**Background:** a spray nozzle has a ring gap 0.85 mm wide, and garden water carries 1 mm grit. This part keeps the grit out. It also gives the throttle screw a port to close, and seals the nozzle in its holder.

**Requirements,** from the end face of the nozzle's stub:
- The stub's bore is 11.4 mm, narrowing by 0.1 mm over 4.9 mm. The part must stay in it when the nozzle is unscrewed.
- The holder's flat seat faces the stub in a 14.4 mm recess, with an 11.8 mm hole. Nozzle and holder touch elsewhere if the two faces come closer than 1.3 mm.
- Below, the passage is at least 11.7 mm wide for 40 mm.
- The screw's 6.2 mm head, its edge rounded by 0.4 mm, comes down to 1.7 mm below the datum, and must shut off the water there.
- Flow is about 1.1 m³/h at 3 bar; surges reach 4.5 bar.
- Yearly need: 200,000.

One PP moulding does all three jobs. PP is soft enough for its flange to serve as the gasket, which saves a separate washer.

The flange is 13.9 mm across and 1.2 mm thick, with a 0.2 mm bead on each face that concentrates the pressure. Over the beads it measures 1.6 mm, so they are clamped, by up to 0.3 mm in all, before nozzle and holder can touch. This is still plastic on plastic and may weep.

The neck is 11.46 mm, a light press fit in the 11.4 mm bore, so the filter leaves with the nozzle.

Inside, a funnel leads to a 5.6 mm port, which the 6.2 mm screw head covers. Below it hangs a basket with a 1.1 mm wall and eight slots, 0.45 to 0.8 mm wide. None passes 1 mm grit. They open about 80 mm² into the basket, over three times its 22 mm² throat, so part of the basket can clog before the spray suffers.

The basket tapers, so the slots form where the cavity's ribs touch the core, without slides.

CAD program (CadQuery, mm):

```python
"""Filter. Z points up into the nozzle; the stub's end face, the datum of the requirements, is at z = -5.5."""

import cadquery as cq

THROAT_R = 5.9
STUB = -5.5
BODY_BORE_R = 5.7
HOLDER_NOSE = -2.6
HEAD_H = 1.6
THROTTLE = 3
INFLOW_R, BASKET_R, FILTER_R, FILTER_T, FILTER_BEAD, FILTER_GRIP, FILTER_END, FILTER_WALL, FILTER_SLOTS = 2.8, 2.2, 6.95, 1.6, 0.2, 2.2, -29, 1.1, 8
FILTER_SEAT = STUB - FILTER_T
INFLOW = HOLDER_NOSE - HEAD_H - THROTTLE


def turned(*corners):
    """A half section through corners (radius, height), revolved about Z."""
    return cq.Workplane("XZ").polyline(corners).close().revolve(360, (0, 0), (0, 1))


def wedge(r0, r1, *widths):
    """A radial bar along X from r0 to r1; widths are (height, width)."""
    side = [(w / 2, z) for z, w in widths] + [(-w / 2, z) for z, w in widths[::-1]]
    return cq.Workplane("YZ").workplane(offset=r0).polyline(side).close().extrude(r1 - r0)


def filter_room():  # funnel, inflow port and the basket's inside
    top, floor, r = STUB + FILTER_GRIP, FILTER_END + FILTER_WALL, BODY_BORE_R - 0.9
    return turned((0, top), (r, top), (r - 0.05, STUB - 0.5), (INFLOW_R, INFLOW), (BASKET_R, floor), (0, floor))


def bead(foot, tip):
    return [(FILTER_R - 0.9, foot), (FILTER_R - 0.7, tip), (FILTER_R - 0.4, tip), (FILTER_R - 0.2, foot)]


neck, top, upper, lower = BODY_BORE_R + 0.03, STUB + FILTER_GRIP, STUB - FILTER_BEAD, FILTER_SEAT + FILTER_BEAD
basket = turned(
    (0, top), (neck - 0.25, top), (neck, top - 0.6), (neck, upper),
    *bead(upper, STUB), (FILTER_R, upper), (FILTER_R, lower), *bead(lower, FILTER_SEAT)[::-1],
    (THROAT_R - 0.3, lower), (INFLOW_R + FILTER_WALL, INFLOW - 0.9),
    (BASKET_R + FILTER_WALL, FILTER_END), (0, FILTER_END),
)
# round the corner between the flange and the basket
basket = basket.edges(cq.selectors.NearestToPointSelector((0, 0, INFLOW - 0.9))).fillet(0.5)
basket = basket.cut(filter_room())

slot = wedge(BASKET_R - 0.1, FILTER_R, (FILTER_END, 0.8), (INFLOW - 4.5, 0.45))
for k in range(FILTER_SLOTS):
    basket = basket.cut(slot.rotate((0, 0, 0), (0, 0, 1), k * 360 / FILTER_SLOTS))

result = basket
```
